- Glossy top half of a child's egg-shaped voice robot; 100,000 a year.
- Datum: egg's axis, z up from the table, y to the back, mm.
- Skin: revolved Bezier, radius/height (47.5, 42), (47.2, 66), (44.5, 85), (40.7, 115.6), (16, 117.8), (0, 117.8).
- Rests at z 42 on a waist ring: lip radius 45.1, 2 high, notch 1.7 wide at x −44.
- Face bezel, 1.6 under the skin: half outline (x, z) (0, 109.3), (13.7, 107), (26.1, 97.9), (30.3, 83.4), (25.8, 69.8), (12.7, 64.1), (0, 63.2).
- Screw seats: face (±25.2, −13, 90.5); face and key board together (±19, −16.3, 101.6); key board (0, 21, 100); chassis (±31.5, ±11, 85). Screws 2 x 8, for the chassis 2.6 x 8.
- Keys: 31 across on the axis, flange 33.8 notched 1.6 at 45° rear right; two of 5.8 at radius 22, ±30° from the front, with wings 7.8 x 2.8.
- Loudspeaker duct: 33 bore, rear, z 69.
- 110 N on the face; 0.8 m falls.

The skin must stay glossy although nine screw seats hang behind it. I mould it in ABS, 2.3 mm thick, from a polished cavity, with one slide for the face opening and one for the sound holes.

Thick roots would show as sink marks. Each boss is therefore cored right up to the wall, and the wall is thinned to 1.8 mm in a collar round it. The bracing ribs start 0.9 mm thick at their free edge and widen with draft. They brace the face's bosses against the 110 N push and tie the chassis bosses in pairs.

A rim about 3 mm wide rolls from the skin down to the bezel, so the recess has no sharp step. Key openings leave 0.15 mm all round. Small ribs enter the ring key's notch, lie against the small keys' wings and clock the waist ring.

Sound leaves through 91 drafted holes at 2.9 mm pitch. They are about 1.4 mm wide and all lie inside the 33 mm duct. Draft is 0.7° on bosses, ribs and sound holes.

The model, in CadQuery:

```python
"""Upper shell."""

from functools import cache
from math import cos, radians, sin, sqrt, tan
import cadquery as cq

R = 47.5
WALL = 2.3
RELIEF, RELIEF_W = 0.5, 1.2  # the wall is thinned round each boss, so that the skin does not sink
DRAFT = 0.7
EDGE_R = 0.5
BAND_Z1 = 42
CROWN_Z = 117.8
DOME = [(R, BAND_Z1), (47.2, 66), (44.5, 85), (40.7, 115.6), (16, CROWN_Z), (0, CROWN_Z)]
LIP_R = 44
INDEX_W = 1.4
BEZEL_LINE = ((0, 109.3), (13.7, 107), (26.1, 97.9), (30.3, 83.4), (25.8, 69.8), (12.7, 64.1), (0, 63.2))
VISOR_DEPTH, RIM_W, SEAM = 1.6, 3.6, 0.15  # the last fifth of RIM_W runs out above the skin
LUGS = [(-25.2, -13), (25.2, -13)]
LUG_Z = 90.5
BROW_SCREWS, BROW_T = [(-19, -16.3), (19, -16.3)], 1.6  # the face's upper tabs and their thickness, between the key board and the shell
KEY_GAP = 0.15
RING_D = 31
SMALL_D, SMALL_R, SMALL_ANGLE = 5.8, 22, 30
WINGS = (7.8, 2.8)
RING_FLANGE_R, RING_FOOT_Z = 16.9, 111.3
KEY_BOARD_Z = 100
KEY_SCREWS = [*BROW_SCREWS, (0, 21)]
SWITCHES = {"left": (SMALL_R, -SMALL_ANGLE), "right": (SMALL_R, SMALL_ANGLE)}  # radius, angle from the front
GRILLE_Z, GRILLE_PITCH, GRILLE_RINGS, GRILLE_HOLE = 69, 2.9, 5, 1.2
POSTS, POST_Z = [(i * 31.5, j * 11) for i in (1, -1) for j in (1, -1)], 85
BIG_BOSS = 5.2
BIG_PILOT = 2.1
SLIM_BOSS = 4
PILOT = 1.6
RIB = 1.2


def beside(curve, t, distance):
    """A point to the left of a flat curve, at this fraction of its length."""
    along = curve.tangentAt(t)
    return curve.positionAt(t) + cq.Vector(-along.y, along.x) * distance


@cache
def meridian_points(depth=0):
    """Points on the dome's meridian, so deep under the skin, and its end tangents."""
    curve = cq.Edge.makeBezier([cq.Vector(*p) for p in DOME])
    return [beside(curve, k / 24, depth) for k in range(25)], [curve.tangentAt(0), curve.tangentAt(1)]


@cache
def meridian(depth=0):
    """The dome's meridian, so deep under the skin."""
    points, tangents = meridian_points(depth)
    return cq.Edge.makeSpline(points, tangents)


@cache
def egg(depth=0):
    """All of the dome that lies deeper than this. It runs on past the waist."""
    points, tangents = meridian_points(depth)
    level = BAND_Z1 - 1 - depth
    return (
        cq.Workplane("XZ")
        .spline(points, tangents=tangents)
        .lineTo(0, level)
        .lineTo(points[0].x, level)
        .close()
        .revolve(360, (0, 0, 0), (0, 1, 0))
    )


def outline_points(half, grow=0, count=14):
    """Evenly spaced round a symmetric outline, so many to each side."""
    curve = cq.Edge.makeSpline([cq.Vector(*p) for p in half], [cq.Vector(1, 0), cq.Vector(-1, 0)], scale=False)
    side = [beside(curve, k / count, grow) for k in range(count + 1)]
    return side + [cq.Vector(-p.x, p.y) for p in side[-2:0:-1]]


def loop(points):
    edge = cq.Edge.makeSpline(points, periodic=True, parameters=list(range(len(points) + 1)))
    return cq.Wire.assembleEdges([edge])


def last_point(line, before):
    """The point on a line up to which before(point, tangent) holds."""
    low, high = line.paramAt(0), line.paramAt(1)
    for _ in range(50):
        middle = (low + high) / 2
        if before(line.positionAt(middle, mode="parameter"), line.tangentAt(middle, mode="parameter")):
            low = middle
        else:
            high = middle
    return line.positionAt(low, mode="parameter")


def sunk(point, depth):
    """The nearest point at that depth under the dome."""
    flat = cq.Vector(point.x, point.y, 0)
    spot = cq.Vector(flat.Length, point.z, 0)
    near = last_point(meridian(depth), lambda p, along: (spot - p).dot(along) > 0)
    return flat.normalized() * near.x + cq.Vector(0, 0, near.y)


def reach(x, z, depth):
    """How far before or behind the axis the dome lies there."""
    return sqrt(last_point(meridian(depth), lambda p, along: p.y < z).x ** 2 - x ** 2)


def on_egg(half, grow, depth):
    """A visor outline where it meets the dome at that depth."""
    return [cq.Vector(p.x, -reach(p.x, p.y, depth), p.y) for p in outline_points(half, grow)]


def sleeve(rings):
    """A solid lofted through rings, from the inside out, that runs on straight to the back and to the front."""
    back = loop([cq.Vector(p.x, -12, p.z) for p in rings[0]])
    front = loop([cq.Vector(p.x, -R - 30, p.z) for p in rings[-1]])
    wires = [loop(ring) for ring in rings]
    walls = [
        face
        for part in ([back, wires[0]], wires, [wires[-1], front])
        for face in cq.Solid.makeLoft(part).Faces()
        if face.geomType() != "PLANE"
    ]
    skin = cq.Shell.makeShell([cq.Face.makeFromWires(back), *walls, cq.Face.makeFromWires(front)])
    return cq.Workplane(obj=cq.Solid.makeSolid(skin).fix())


def visor_opening():
    """The window for the bezel, with the rim that rolls from it up into the skin."""
    edge = on_egg(BEZEL_LINE, SEAM, VISOR_DEPTH)
    outward = [(sunk(p, 0) - p).cross(edge[(k + 1) % len(edge)] - edge[k - 1]).normalized() for k, p in enumerate(edge)]
    rim = [[sunk(p + way * (RIM_W * f), VISOR_DEPTH * (1.04 * (1 - f) ** 2 - 0.04)) for p, way in zip(edge, outward)] for f in (0.25, 0.5, 0.75, 1)]
    return sleeve([edge, *rim])


def boss(d, tip, root, origin=(0, 0, 0), axis=(0, 0, 1)):
    """A drafted boss or core pin along an axis: d across at its tip, wider at its root."""
    way = 1 if root > tip else -1
    length = abs(root - tip)
    start = cq.Vector(*origin) + cq.Vector(*axis) * tip
    return cq.Workplane(obj=cq.Solid.makeCone(d / 2, d / 2 + length * tan(radians(DRAFT)), length, start, cq.Vector(*axis) * way))


def pilot(d, mouth, floor, origin=(0, 0, 0)):
    """The core pin of a screw's pilot hole: d across at its mouth."""
    return boss(d - 2 * abs(floor - mouth) * tan(radians(DRAFT)), floor, mouth + (1 if mouth > floor else -1), origin)


def ribs(long, wide, tip, root, places):
    """Drafted ribs along z: long by wide at their tips."""
    more = 2 * abs(root - tip) * tan(radians(DRAFT))
    rib = (
        cq.Workplane("XY", origin=(0, 0, tip))
        .rect(long, wide)
        .workplane(offset=root - tip)
        .rect(long + more, wide + more)
        .loft()
        .val()
    )
    return cq.Compound.makeCompound([rib.moved(place) for place in places])


def switch_place(name):
    radius, angle = SWITCHES[name]
    return cq.Location((0, 0, 0), (0, 0, 1), angle) * cq.Location((0, -radius, 0))


def upper_skin():
    below = cq.Workplane("XY", origin=(0, 0, BAND_Z1 - 5)).circle(R + 5).extrude(5)
    return egg().cut(below).faces("<Z").edges().fillet(EDGE_R)


def upper_room():
    """The room in the upper shell, less its bosses and ribs"""
    room = egg(WALL)
    bosses = [*[(spot, BIG_BOSS, BIG_PILOT, POST_Z) for spot in POSTS], *[(spot, SLIM_BOSS, PILOT, LUG_Z) for spot in LUGS],
              *[(spot, SLIM_BOSS, PILOT, KEY_BOARD_Z + (BROW_T if spot in BROW_SCREWS else 0)) for spot in KEY_SCREWS]]
    for spot, d, _, z in bosses:
        room = room.union(boss(d + 2 * RELIEF_W, CROWN_Z, z, spot + (0,)).intersect(egg(WALL - RELIEF)))
    for spot, d, hole, z in bosses:  # each is cored right up to the thinned wall
        room = room.cut(boss(d, z, CROWN_Z, spot + (0,)))
        room = room.union(pilot(hole, z, CROWN_Z, spot + (0,)).intersect(egg(WALL - RELIEF)))
    # gussets against a push on the visor
    room = room.cut(ribs(RIB - 0.3, 9, LUG_Z + 1, 111, [cq.Location((x, y + 6, 0)) for x, y in LUGS]))
    room = room.cut(ribs(RIB - 0.3, 6, KEY_BOARD_Z + BROW_T + 0.5, 114, [cq.Location((x, y + 4.5, 0)) for x, y in BROW_SCREWS]))
    # webs tie the carrier's bosses in pairs
    webs = [cq.Location((side * POSTS[0][0], 0, 0)) for side in (1, -1)]
    room = room.cut(ribs(RIB - 0.3, 2 * POSTS[0][1] - BIG_BOSS + 0.8, POST_Z + 2, 106, webs))
    # clocks the waist ring
    room = room.cut(ribs(3, INDEX_W, BAND_Z1 + 0.5, 75, [cq.Location((-LIP_R - 1.5, 0, 0))]))
    # clocks the ring key
    ring_clock = cq.Location((0, 0, 0), (0, 0, 1), 45) * cq.Location((RING_FLANGE_R + 0.7, 0, 0))
    room = room.cut(ribs(3, RIB, RING_FOOT_Z - 0.5, CROWN_Z, [ring_clock]))
    # clock the small keys by their wings
    wing_clocks = [
        switch_place(name) * cq.Location((side * (WINGS[0] / 2 - 0.2), WINGS[1] / 2 + KEY_GAP + RIB / 2, 0))
        for name in ("left", "right")
        for side in (1, -1)
    ]
    return room.cut(ribs(RIB, RIB, 109.8, 114, wing_clocks))


def key_holes():
    small = (
        cq.Workplane("XY", origin=(0, 0, 106))
        .pushPoints([switch_place(side).toTuple()[0][:2] for side in ("left", "right")])
        .circle(SMALL_D / 2 + KEY_GAP)
        .extrude(14)
    )
    return cq.Workplane("XY", origin=(0, 0, 112)).circle(RING_D / 2 + KEY_GAP).extrude(8).union(small)


def grille_holes():
    spots = [(0, 0)] + [(k * GRILLE_PITCH * sin(radians(60 * i / k)), k * GRILLE_PITCH * cos(radians(60 * i / k))) for k in range(1, GRILLE_RINGS + 1) for i in range(6 * k)]
    return cq.Compound.makeCompound([boss(GRILLE_HOLE, R - 12, R + 2, (x, 0, GRILLE_Z + z), (0, 1, 0)).val() for x, z in spots])


result = (
    upper_skin()
    .cut(visor_opening().cut(egg(WALL + 0.3)))
    .cut(key_holes())
    .cut(upper_room())
    .cut(grille_holes())
)
```
